This is a delivery robot's floor, underside at z 30. Datum: centre x, axle y (rearward positive), ground z; mm.
- Screws from below: M6 at (±185, ±108), (0, −121), (±35, ±150), (±35, ±194), (±134, 0); M5 at x ±98.6 and ±153.4, y −68 and 90; M4 at (±68, −221), (±68, −205), (±46, 227), (±70, 28); M3 at (±68, −188), (±68, −178).
- Motor driver, M4 from above: (±68, −95), (±68, −25).
- Covers, M4: rear faces y 262 (x ±68, z 62) and y 180 (x ±200, z 55); side faces x ±214 (y ±112, z 50). Magnets grip steel at x ±214, y 112, z 80.
- Clear: 165 mm tyres from x ±168; 84 mm brakes from x ±159, dropping to z 31; casters sweeping 57 mm around (±135, ±172); charging contacts, x ±32, y 211 to 254.
- Buffers at (±134, 0) press down 1.2 kN each.
- 3,000 yearly.

Many holes, deep cut-outs and raised cover seats suggest one sheet, laser-cut and bent. It is 3 mm S235, which the magnets also need, powder coated against wet floors.

The worst load is a buffer's 1.2 kN between feet at y −68 and 90. That bends the plate by 1,200 × 68 × 90 / 158 = 46 N m. The buffer stands 22 mm from the notch and 68 mm from the nearer feet, so at 45° the load spreads over only 22 + 68 = 90 mm. Less the 6.6 mm hole, a flat plate reaches 46,500 / (83.4 × 3² / 6) = 372 MPa against a yield of 235: it is 58% over, and stays bent. So on each side the notch's edge bends up into a lip 20 mm high, from y −50 to 72. Even with only the 44 mm of plate around the buffer, less its hole, the section has 4,820 mm⁴, and its top lies 15.4 mm above the neutral axis: 46,500 × 15.4 / 4,820 = 149 MPa. At the lip's front end, 18 mm from the feet's screws, 1,200 × 90 / 158 × 18 = 12.3 N m is left. The 50 mm of flat plate from the inner foot to the lip's root takes that at 12,300 / (50 × 3² / 6) = 164 MPa; the rear end bears less. A strip under the plate would hang below z 30. A hard-stop test has to confirm the lip.

Eight tabs bend up to meet the covers. The two rear side tabs are taller, for the magnets. The edge lies at x 164 beside the tyres, with a notch where a brake can drop past, 3 mm clear of the lip's face at x 156. The notch runs 4 mm beyond the lip at both ends, so that the bend doesn't tear the plate. Large radii round the caster cut-outs keep the plate wide between them, and a slot at the rear frees the charging contacts. Threads that must be reached from one side are pressed-in nuts.

CAD program (CadQuery, mm):

```python
"""Bottom plate."""

import math
import cadquery as cq

SIDES = (1, -1)  # the robot's left, then its right
CORNER_X, CORNER_Z = 200, 55  # the screws at the rear cover's corners
PLATE_Z = 30
STEEL = 3
PLATE_TOP = PLATE_Z + STEEL
WHEEL_WELL_X, BRAKE_NOTCH_X, BRAKE_NOTCH_Y = 164, 156, (-54, 76)  # the bottom plate's edge beside a wheel, and the notch that the brake drops into
LIP_ROOT_X, LIP_H, LIP_RELIEF = 149, 20, 4  # the notch's edge bends up into a lip that stiffens the plate under the buffer, and is cut free at both ends
CASTER_Y = 172
ARM_X = 126
PIVOT_Y = {-1: -68, 1: 125}
PIVOT_GAP = 44.8
LEG_T = 10
LEG_Y = (PIVOT_Y[-1], 90)
PIVOT_POST_X, CHEEK_X = (ARM_X + e * (PIVOT_GAP + LEG_T) / 2 for e in (-1, 1))
BUFFER_X = 134
BEAM_POSTS = [(x, y) for x in (-35, 35) for y in (-22, 22)]
DECK_POSTS = [*((s * 185, e * 108) for s in SIDES for e in SIDES), (0, -121)]
TRAY_PROPS = [(s * 70, 28) for s in SIDES]
DRIVER_Y = -60
DRIVER_HOLES = [(x, y) for x in (-68, 68) for y in (-35, 35)]
PLUNGER_X = 68
PLUNGER_Z = 62
BUMPER_SEAT = 262
BLOCK_Y = -213
CORNER_Y = 180
CORNER_TAB = (CORNER_X - 7, CORNER_X + 7)
GATE_Y, GATE_HOLES = -188, [(0, 0), (0, 10)]  # the M3 screws: y of the first row, and both rows counted from there
SKIRT_SEAT, SKIRT_SCREW_Y, SKIRT_SCREW_Z = 214, 112, 50
SIDE_CATCH_Z = 80
CHARGE_Y = 212
CHARGE_SCREW_X = 46


def outline(plane, corners):
    """A closed outline from the line x = 0 through corners (x, y, radius) and back to that line."""
    first, last = (0, corners[0][1]), (0, corners[-1][1])
    sketch = plane.moveTo(*first)
    for before, (x, y, r), after in zip([first, *corners], corners, [*corners[1:], last]):
        p = cq.Vector(x, y)
        come = (p - cq.Vector(*before[:2])).normalized()
        go = (cq.Vector(*after[:2]) - p).normalized()
        turn = come.getAngle(go)
        back = r * math.tan(turn / 2)
        start, end = p - come * back, p + go * back
        middle = p + (go - come).normalized() * (r / math.cos(turn / 2) - r)
        sketch = sketch.lineTo(start.x, start.y).threePointArc((middle.x, middle.y), (end.x, end.y))
    return sketch.lineTo(*last).close()


def side_plane(x):
    """Workplane with y, z."""
    return cq.Workplane("YZ", origin=(x, 0, 0))


def front_plane(y):
    """Workplane with x, z."""
    return cq.Workplane("XZ", origin=(0, y, 0))


def folded(plane, root, seat, top):
    """The profile of a tab that runs out from root and bends up at seat, to an inside radius of its thickness."""
    return (
        plane.moveTo(root, PLATE_Z)
        .lineTo(seat - 2 * STEEL, PLATE_Z)
        .tangentArcPoint((2 * STEEL, 2 * STEEL))
        .lineTo(seat, top)
        .lineTo(seat - STEEL, top)
        .lineTo(seat - STEEL, PLATE_TOP + STEEL)
        .tangentArcPoint((-STEEL, -STEEL))
        .lineTo(root, PLATE_TOP)
        .close()
    )


def around(centre, pattern):
    return [(centre[0] + a, centre[1] + b) for a, b in pattern]


CLINCH = {3: 4.2, 4: 5.4, 5: 6.4}  # the hole for a self-clinching nut or standoff, by its thread
SHORT_POSTS = [p for e in SIDES for p in around((0, e * CASTER_Y), BEAM_POSTS)]
BLOCK_HOLES = [(0, -8), (0, 8)]
PIVOT_POSTS, CHEEK_FEET = ([(s * x, y) for s in SIDES for y in LEG_Y] for x in (PIVOT_POST_X, CHEEK_X))
BUFFERS = [(s * BUFFER_X, 0) for s in SIDES]
BLOCK_SCREWS = [p for s in SIDES for p in around((s * PLUNGER_X, BLOCK_Y), BLOCK_HOLES)]
CHARGE_BLOCK = (110, 30, 20)
CHARGE_SCREWS = [(s * CHARGE_SCREW_X, CHARGE_Y + CHARGE_BLOCK[1] / 2) for s in SIDES]
GATES = [(s * PLUNGER_X, GATE_Y) for s in SIDES]
GATE_SCREWS = [p for gate in GATES for p in around(gate, GATE_HOLES)]
DRIVER_SCREWS = around((0, DRIVER_Y), DRIVER_HOLES)

quarter = [(92, 216, 6), (75, 198, 20), (75, 106, 55), (160, 106, 30), (197, 142, 4), (205, 134, 3), (205, 83, 3), (WHEEL_WELL_X, 83, 3)]  # round a caster and a wheel
front, rear = BRAKE_NOTCH_Y
notch = [(WHEEL_WELL_X, front, 3), (LIP_ROOT_X, front, 3), (LIP_ROOT_X, rear, 3), (WHEEL_WELL_X, rear, 3)]
half = [(92, -245, 8), *((x, -y, r) for x, y, r in quarter), *notch, *reversed(quarter), (92, 253, 6), (36, 253, 3), (36, CHARGE_Y - 8, 3)]

# the left half with its tabs, then its mirror image
bumper_tab = folded(side_plane(PLUNGER_X - 12), 240, BUMPER_SEAT, PLUNGER_Z + 9).extrude(24)
corner_tab = folded(side_plane(CORNER_TAB[0]), 130, CORNER_Y, CORNER_Z + 7).extrude(CORNER_TAB[1] - CORNER_TAB[0])
lip = folded(front_plane(rear - LIP_RELIEF), 140, BRAKE_NOTCH_X, PLATE_Z + LIP_H).extrude(rear - front - 2 * LIP_RELIEF)
part = (
    outline(cq.Workplane("XY", origin=(0, 0, PLATE_TOP)), half)
    .extrude(-STEEL)
    .union(bumper_tab)
    .union(corner_tab)
    .union(lip)
)
for e in SIDES:
    top = (SIDE_CATCH_Z if e > 0 else SKIRT_SCREW_Z) + 9
    part = part.union(folded(front_plane(e * SKIRT_SCREW_Y + 12), 198, SKIRT_SEAT, top).extrude(24))
part = part.mirror("YZ", union=True)

# the nuts in the tabs
skirt_holes = (
    side_plane(0)
    .pushPoints([(e * SKIRT_SCREW_Y, SKIRT_SCREW_Z) for e in SIDES])
    .circle(CLINCH[4] / 2)
    .extrude(SKIRT_SEAT + STEEL, both=True)
)
cover_holes = (
    front_plane(0)
    .pushPoints([(s * x, z) for s in SIDES for x, z in ((PLUNGER_X, PLUNGER_Z), (CORNER_X, CORNER_Z))])
    .circle(CLINCH[4] / 2)
    .extrude(BUMPER_SEAT + STEEL, both=True)
)
part = part.cut(skirt_holes).cut(cover_holes)

# the holes in the plate
result = (
    part.pushPoints(DECK_POSTS + SHORT_POSTS + BUFFERS)
    .hole(6.6)
    .pushPoints(PIVOT_POSTS + CHEEK_FEET)
    .hole(5.5)
    .pushPoints(DRIVER_SCREWS)
    .hole(CLINCH[4])
    .pushPoints(BLOCK_SCREWS + CHARGE_SCREWS + TRAY_PROPS)
    .hole(4.5)
    .pushPoints(GATE_SCREWS)
    .hole(3.4)
)
```
